Design the link that lets a gear turn a magnet disc below it, even when their axes are slightly apart.

Take the centre of the disc's top face as datum, with x toward its north pole and z up. The disc is 20 in diameter, brittle, and magnetised along x. Two grooves 2.6 wide run in from its rim along the line x = 2, to within 5.75 of the x axis, through the full height of 9.5. The gear ends in a tang 3 wide and up to 6 long. The tang lies along x, is centred at y = 0.5 and reaches down to z = 0.5. The gear's shoulder is at z = 4.0.

The surrounding bore is 20.2. If the disc jams, 3.6 N m passes through. The link must not short the magnet's poles, and works at up to 150 °C in grease. It must be impossible to fit half a turn out. Quantity: 1,600 a year.

A magnetic steel would bridge the poles, so I turn this disc from 303 stainless, which also machines well.

It works as a cross-slide coupling. A slot of 9 x 3.1 lets the tang slide along x, and two pressed pins of 2.5 slide along y in the magnet's grooves. The disc finds its own position between the two axes. Slot and pins keep the offsets of tang and grooves, so nothing fits half a turn out while the pins stand out of the face without chamfered holes. The holes alone do not ensure that: they run straight through and take the pins from either side. With the pins out of the wrong face the carrier sits upside down, its slot lies at y = -0.5 instead of 0.5, and the gear enters half a turn out. So I have every carrier pressed down over its pins in a jig. The pins, 8 long, stand in holes 4.5 deep at x = 2, y = ±7.2, so 3.5 of each is above the jig's face. Between them stands a tongue 3 wide, 6 long and 5 high, centred at y = 0.5, and the ram is hollow to clear it. Only with the chamfered holes up does the carrier go down over both tongue and pins; any other way it stops on the tongue, or on the ends of the pins. Upside down with its holes over the pins, its slot lies 1.0 off the tongue, and has only 0.05 of play a side. Carriers are supplied with their pins in, spares too, so nobody presses one without the jig.

The pin holes lie at x = 2, y = ±7.2. At 3.6 N m each pin pushes with 3,600/14.4 = 250 N, or 51 MPa in shear. The holes are 2.48, to grip the pins.

A diameter of 19.6 leaves 0.3 a side in the bore. The thickness of 3.5 leaves 0.5 under the gear's shoulder and gives the tang 3.0 of engagement. Slot and holes come from one set-up; the turning foot is then faced off.

The model, in FreeCAD:

```python
"""Magnet carrier."""

import FreeCAD as App
import Part
from FreeCAD import Vector

LEAD = 0.3  # chamfer of the rim and of the slot's mouth
MOUTH = 0.2  # chamfer of the pin holes
PIN_FIT = 0.02  # an m6 pin's hole is reamed so much under size to grip it, or over size to slip on
NORTH_OFFSET = 2  # the magnet's grooves and the pins lie so far toward its north pole, so they fit only with that pole the right way
CARRIER_D, CARRIER_T, CARRIER_SLOT_L = 19.6, 3.5, 9
DRIVE_PIN_D = 2.5
DRIVE_PIN_Y = 7.2
DRIVE_PIN_HOLE = DRIVE_PIN_D - PIN_FIT
GEAR_TANG_W = 3
SLOT_PLAY = 0.1
TANG_OFFSET = 0.5  # so a gear enters its carrier one way only


def slot_overall(length, width, center):
    """A face in XY with round ends, long in x."""
    r = width / 2
    x = length / 2 - r
    a, b = center + Vector(-x, -r, 0), center + Vector(x, -r, 0)
    c, d = center + Vector(x, r, 0), center + Vector(-x, r, 0)
    return Part.Face(Part.Wire([
        Part.LineSegment(a, b).toShape(),
        Part.Arc(b, center + Vector(length / 2, 0, 0), c).toShape(),
        Part.LineSegment(c, d).toShape(),
        Part.Arc(d, center + Vector(-length / 2, 0, 0), a).toShape(),
    ]))


def seat(p, d, depth, lead=LEAD):
    """A hole with a lead-in chamfer, down from p."""
    hole = Part.makeCylinder(d / 2, depth, p - Vector(0, 0, depth))
    mouth = Part.makeCone(d / 2, d / 2 + lead, lead, p - Vector(0, 0, lead))
    return hole.fuse(mouth)


DRIVE_PINS = [(NORTH_OFFSET, k * DRIVE_PIN_Y) for k in (1, -1)]

carrier = Part.makeCylinder(CARRIER_D / 2, CARRIER_T)
carrier = carrier.makeChamfer(LEAD, [e for e in carrier.Edges if isinstance(e.Curve, Part.Circle)])

# square to the pins, so the disc finds its own centre
slot = slot_overall(CARRIER_SLOT_L, GEAR_TANG_W + SLOT_PLAY, Vector(0, TANG_OFFSET, 0))
carrier = carrier.cut(slot.extrude(Vector(0, 0, CARRIER_T)))
slot_mouth = [e for e in carrier.Edges
              if e.CenterOfMass.z > CARRIER_T - 1e-4 and e.Length < CARRIER_SLOT_L]
carrier = carrier.makeChamfer(LEAD, slot_mouth)

for x, y in DRIVE_PINS:  # pressed in a jig, so that the pins stand out of the other face
    carrier = carrier.cut(seat(Vector(x, y, CARRIER_T), DRIVE_PIN_HOLE, CARRIER_T, MOUTH))

result = carrier
Part.show(result)
```
